A sliding guard door is a welded frame with a clear plastic pane on one face. This is the level member; each door has three, at top, middle and bottom.

- It joins two uprights of 20 x 20 x 1.5 mm square tube, whose inner faces are 760 mm apart. Both faces of the frame must be flush.
- The pane is 4 mm thick and lies under a 3 mm steel strip. Blind rivets, 4.8 mm thick and for a grip of 8 to 11 mm, pass through both into this member: one at its middle and one 230 mm to each side.
- Only the pane's side can be reached when riveting.
- A door weighs 25 kg and is pushed by a small cylinder, so weight matters.
- 72 a year.

Flush faces call for the uprights' own depth, so I use the same 20 x 20 x 1.5 mm square tube, here in S355. Equal walls also weld together without one burning through first. It is sawn square to 760 mm; the three members of one door weigh about 2 kg.

The rivets set the holes. Strip, pane and one tube wall make 3 + 4 + 1.5 = 8.5 mm, inside the rivet's grip of 8 to 11. So each rivet goes through the near wall only and spreads inside the hollow, where nobody has to reach. The holes are 4.9 mm, close round the 4.8 mm shank, at 150, 380 and 610 mm from one end. They are drilled in a jig before welding, so that they line up with the pane. The far wall stays whole, and the door's other face stays smooth.

The part in FreeCAD (millimetres):

```python
"""Leaf rail."""

import FreeCAD as App
import Part
from FreeCAD import Vector

PANEL_TUBE = 20
WALL = 1.5
LEAF_WIDE = 800
RIVET_HOLE = 4.9
RIVET_PITCH = 230
RAIL_RIVETS = [RIVET_PITCH * (k - 1) for k in range(3)]  # from the middle
LEAF_CLEAR = LEAF_WIDE - 2 * PANEL_TUBE


def rounded_bar(w, length, radius):
    """A square bar along z with rounded long edges."""
    box = Part.makeBox(w, w, length, Vector(-w / 2, -w / 2, 0))
    return box.makeFillet(radius, [e for e in box.Edges if e.BoundBox.ZLength > length / 2])


# square tube along z
outside = rounded_bar(PANEL_TUBE, LEAF_CLEAR, 1.5 * WALL)
inside = rounded_bar(PANEL_TUBE - 2 * WALL, LEAF_CLEAR, 0.5 * WALL)
tube = outside.cut(inside)

# rivet holes through the +x wall only
holes = [
    Part.makeCylinder(RIVET_HOLE / 2, WALL + 2, Vector(PANEL_TUBE / 2 - WALL - 1, 0, LEAF_CLEAR / 2 + u), Vector(1, 0, 0))
    for u in RAIL_RIVETS
]

result = tube.cut(holes).removeSplitter()
Part.show(result)
```
